- Picks small chips from tape and sets them on a circuit board: 0402 (1.0 x 0.5 mm) to 1206 and SOT-23, up to 0.1 g.
- Pushes by hand onto a spigot 2.98 mm across and 4 mm long, with a 1 mm vacuum bore; it stops against a 3.6 mm shoulder. An O-ring on the spigot, squeezed in a 3.0 mm socket, seals and grips.
- The tip lies 8 mm ahead of that shoulder.
- Vacuum: 0.6 bar below atmosphere.
- It presses with 1.5 N and may be knocked with 3 N along its axis.
- It must conduct static away.
- The finest drill in the shop is 0.4 mm.
- 100 a year.

A 0402 chip is only 0.5 mm wide, so the suction hole must be narrower than that. The finest drill, 0.4 mm, just fits. At 0.6 bar it pulls 0.126 mm² x 0.06 N/mm² = 7.5 mN, against 1 mN for a 0.1 g part.

So fine a hole can't be drilled deep. A 1 mm bore comes from behind, and only the last 1.1 mm is 0.4.

The tip is 0.8 mm across, which leaves a rim of 0.2 mm round the hole. A 3 N knock puts 8 N/mm² on it. Behind the tip a short cone widens to 1.6 mm, and then the 4.2 mm barrel begins, which gives fingers something to hold. The barrel starts only 0.8 mm behind the tip, so over a 0402 chip 0.35 mm high it comes down to 1.15 mm above the board, and it reaches about 2 mm from the chip's middle. It would strike a taller part there, so the chips must be set before such parts.

The socket is reamed to 3.0 mm and is 4.2 mm deep for the 4 mm spigot, so the nozzle stops on its rear edge. Free-cutting steel, turned and blackened, conducts and is hard enough for the socket. The tip will wear: the steel is soft, blackening doesn't harden it, and many chips are ceramic. A worn rim leaks, so the tip must be looked at regularly and the nozzle replaced, which is done by hand.

The model, in FreeCAD:

```python
"""Chip nozzle."""

import math
import FreeCAD as App
import Part
from FreeCAD import Vector

EDGE, LEAD = 0.2, 0.3  # broken edge, lead-in
RUN_OUT, REAMING = 0.5, 0.2  # how far the drill goes past the reamer; what the reamer takes, on diameter
TOOL_D, TOOL_L = 4.2, 8
SOCKET_D = 3
SOCKET_L = 4.2
CHIP_TIP_D, CHIP_CONE_D, CHIP_TIP_L, CHIP_BORE, CHIP_BORE_L = 0.8, 1.6, 0.8, 0.4, 1.2  # for 0402 to 1206 and SOT-23
TUBE_BORE = 1


def half_section(*corners):
    """The sketch of a turned piece, from corners (diameter, z) or (diameter, z, chamfer)."""
    points = [Vector(c[0] / 2, 0, c[1]) for c in corners]
    outline = []
    for k, corner in enumerate(corners):
        here = points[k]
        if len(corner) == 3:
            outline += [here + (other - here).normalize() * corner[2] for other in (points[k - 1], points[(k + 1) % len(points)])]
        else:
            outline.append(here)
    return Part.Face(Part.makePolygon(outline + outline[:1]))


def drill_point(d):
    return d / 2 / math.tan(math.radians(70))


def nozzle_socket():
    """The corners from the barrel's rear edge, through the reamed socket, to the vacuum bore."""
    core, floor = SOCKET_D - REAMING, -SOCKET_L - RUN_OUT
    return [(TOOL_D, 0, EDGE), (SOCKET_D, 0, 0.15), (SOCKET_D, -SOCKET_L), (core, -SOCKET_L), (core, floor), (TUBE_BORE, floor - drill_point(core - TUBE_BORE))]


barrel, throat = CHIP_TIP_L - TOOL_L, CHIP_BORE_L - TOOL_L
profile = half_section((CHIP_BORE, -TOOL_L), (CHIP_TIP_D, -TOOL_L), (CHIP_CONE_D, barrel), (TOOL_D, barrel, LEAD), *nozzle_socket(),
                       (TUBE_BORE, throat), (CHIP_BORE, throat - drill_point(TUBE_BORE - CHIP_BORE)))
nozzle = profile.revolve(Vector(0, 0, 0), Vector(0, 0, 1), 360)

result = nozzle
Part.show(result)
```
